- Job: carry the fold hinge of a machine's side arm on the flat side of its base.
- Datum: the hinge pin's axis, upright, 33 mm out from the base's side. The hinge's mid-height is 45.5 mm above the floor.
- Base: two M8 threads behind its side wall, at mid-height, 41 mm to each side of the pin.
- Two hinge leaves, each 6 mm thick and 42 mm wide at the root, stand out from the plate, centred 17 mm above and below mid-height.
- Between them turns a knuckle that sweeps a radius of 24.8 mm; its flat heels stop on the plate at both ends of the fold.
- Load: the arm tips outward with about 60 N m.
- 300 a year.

The knuckle leaves 33 − 24.8 = 8.2 mm between its sweep and the base. An 8 mm plate fills that, with 0.2 mm to spare, and the heels can land on it. It is cut from S235, which welds well to the leaves.

Both screws sit at one height, so the arm's moment is held by the screws above the plate's lower edge. With a plate 48 mm high that distance is 24 mm, and 60 N m / 0.024 m = 2.5 kN, or 1.25 kN in each M8. The same height leaves 4 mm beyond each leaf for its weld.

Between a leaf's edge and the screw the plate bends over 20 mm: 25 N m on 48 × 8² / 6 = 512 mm³ is 49 MPa. A length of 110 mm leaves 9.5 mm of metal beyond each 9 mm hole.

The part in FreeCAD (millimetres):

```python
"""Hinge plate.

x points outward, and z up from the floor. The base's side lies on x = 275, and the hinge pin's axis stands at x = 308, y = 0.
"""

import FreeCAD as App
import Part
from FreeCAD import Vector


def both(size, middle=0):
    return (middle - size, middle + size)


CLEAR = {3: 3.4, 4: 4.5, 5: 5.5, 6: 6.6, 8: 9, 10: 11}  # ISO 273
HALF = 275
FOLD_Z = 45.5
HINGE_T = 8
HINGE_BOLTS = both(41)
RIGHT = Vector(1, 0, 0)


def make_hinge_plate():
    y, z = both(55), both(24, FOLD_Z)
    plate = Part.makeBox(HINGE_T, y[1] - y[0], z[1] - z[0], Vector(HALF, y[0], z[0]))
    corners = [e for e in plate.Edges if e.BoundBox.XLength > HINGE_T / 2]
    plate = plate.makeFillet(5, corners)
    holes = [
        Part.makeCylinder(CLEAR[8] / 2, HINGE_T + 2, Vector(HALF - 1, bolt, FOLD_Z), RIGHT)
        for bolt in HINGE_BOLTS
    ]
    return plate.cut(holes)


result = make_hinge_plate()
Part.show(result)
```
